Design the compound gear that drives the output wheel of a steering servo. It turns freely on a fixed 1.5 mm steel pin. Heights in mm from the top of the gear hub on which it stands.

- Input: a 10-tooth pinion, module 0.3, 20°, shift +0.4, 7.5 away, with teeth from -0.25 to 2.
- Output: a 35-tooth wheel, module 0.35, 20°, shift -0.35, 8.225 away on the opposite side, from 2.05 to 4.65. Below that wheel its shaft is 3.7 in diameter.
- A brass seat closes the space at 5.05.
- Stall passes 0.15 N m; full speed is about 300 rpm.
- Greased, in a closed case that may let in some dust.
- It must drop into mesh from above.
- 100,000 a year.

The two centre distances settle the teeth: a 40-tooth wheel below and a 12-tooth pinion above. At stall the pinion carries 0.151 N m / 2.1 mm = 72 N, so it needs hard steel. One moulding in 42CrMo4, hardened, avoids a joint between wheel and pinion.

The wheel is 1.6 mm thick and 12.38 mm across. It passes the output shaft with 0.18 mm to spare and lies 0.35 mm below the output wheel. The pinion above it is 3.05 mm long and covers its mate's face, less a sliver at the chamfered tips. A +0.35 shift thickens its roots, and a chamfer on top lets the output wheel come down into mesh.

Hubs 2.4 mm across stand 0.1 mm proud at both ends, so that the end faces of the teeth do not rub. At 4.85 mm overall the gear floats 0.2 mm under the seat. The bore is reamed before hardening and ends at 1.52 mm, which leaves 0.02 mm for grease on the pin.

The model, in build123d:

```python
"""Third gear."""

from collections import namedtuple
from math import acos, cos, hypot, pi, radians, sin, sqrt, tan
from build123d import *

edge_break = 0.1
Gear = namedtuple("Gear", "module teeth shift tip_d root_d backlash")
pressure_angle, root_round = 20, 0.55  # the root's round rises by this share of the module, or to the base circle
third_wheel = Gear(0.3, 40, -0.4, 12.38, 10.96, 0.065)
third_pinion = Gear(0.35, 12, 0.35, 5.2, 3.5, 0)


def pitch_r(gear):
    return gear.module * gear.teeth / 2


def base_r(gear):
    return pitch_r(gear) * cos(radians(pressure_angle))


def tip_r(gear):
    return gear.tip_d / 2


def root_r(gear):
    return gear.root_d / 2


hub_proud = 0.1
third_h = 4.85
third_wheel_t = 1.6
Pin = namedtuple("Pin", "d length z hub_d seat_d boss_d")
centre_pin = Pin(1.5, 13.8, 15, 2.4, 2.5, 4.6)
gear_play = 0.02
UP = (Align.CENTER, Align.CENTER, Align.MIN)


def polar(r, angle):
    return r * cos(angle), r * sin(angle)


def half_section(x, *corners):
    """Half the section of a round feature that stands at x on the centre plane, from (radius, height) pairs."""
    with BuildSketch(Plane.XZ, mode=Mode.PRIVATE) as profile:
        Polygon((x, corners[0][1]), *[(x + r, z) for r, z in corners], (x, corners[-1][1]), align=None)
    return profile.sketch


def half_tooth(gear, r):
    """Half the angle that an involute tooth spans at radius r."""
    a, b = radians(pressure_angle), acos(min(1, base_r(gear) / r))
    thickness = gear.module * (pi / 2 + 2 * gear.shift * tan(a)) - gear.backlash
    return thickness / (2 * pitch_r(gear)) + tan(a) - a - tan(b) + b


def teeth_outline(gear, z=0.0):
    """Involute flanks, tip lands and round roots; the first tooth is on +x."""
    pitch, base, steps = 2 * pi / gear.teeth, base_r(gear), 6
    foot = max(base, root_r(gear) + root_round * gear.module)
    first, last = (sqrt(r * r - base * base) for r in (foot, tip_r(gear)))
    radii = [hypot(base, first + (last - first) * (n / steps) ** 0.7) for n in range(steps + 1)]
    edges = []
    for k in range(gear.teeth):
        rising, falling = ([Vector(*polar(r, k * pitch + side * half_tooth(gear, r)), z) for r in radii] for side in (-1, 1))
        land, root, next_foot = (Vector(*polar(*at), z) for at in ((tip_r(gear), k * pitch), (root_r(gear), (k + 0.5) * pitch), (foot, (k + 1) * pitch - half_tooth(gear, foot))))
        edges += [Edge.make_spline(rising), Edge.make_three_point_arc(rising[-1], land, falling[-1]), Edge.make_spline(falling[::-1]), Edge.make_three_point_arc(falling[0], root, next_foot)]
    return Face(Wire(edges))


def pinion(gear, z0, z1):
    """Teeth between two heights, chamfered on top, where the mating wheel comes down into mesh."""
    r, c = tip_r(gear), gear.module / 2
    with BuildPart(mode=Mode.PRIVATE) as teeth:
        extrude(teeth_outline(gear, z0), amount=z1 - z0)
        revolve(half_section(0, (r + c, z0), (r + c, z1 - 2 * c), (r - c, z1)), Axis.Z, mode=Mode.INTERSECT)
    return teeth.part


def bore(d, height):
    r = d / 2
    with BuildPart(mode=Mode.PRIVATE) as hole:
        revolve(half_section(0, (r + edge_break, 0), (r, edge_break), (r, height - edge_break), (r + edge_break, height)), Axis.Z)
    return hole.part


wheel = third_wheel
wheel_t = third_wheel_t
its_pinion = third_pinion
height = third_h

with BuildPart() as gear:
    Cylinder(centre_pin.hub_d / 2, height, align=UP)
    extrude(teeth_outline(wheel, hub_proud), amount=wheel_t)
    add(pinion(its_pinion, hub_proud + wheel_t, height - hub_proud))
    add(bore(centre_pin.d + gear_play, height), mode=Mode.SUBTRACT)

result = gear.part
```
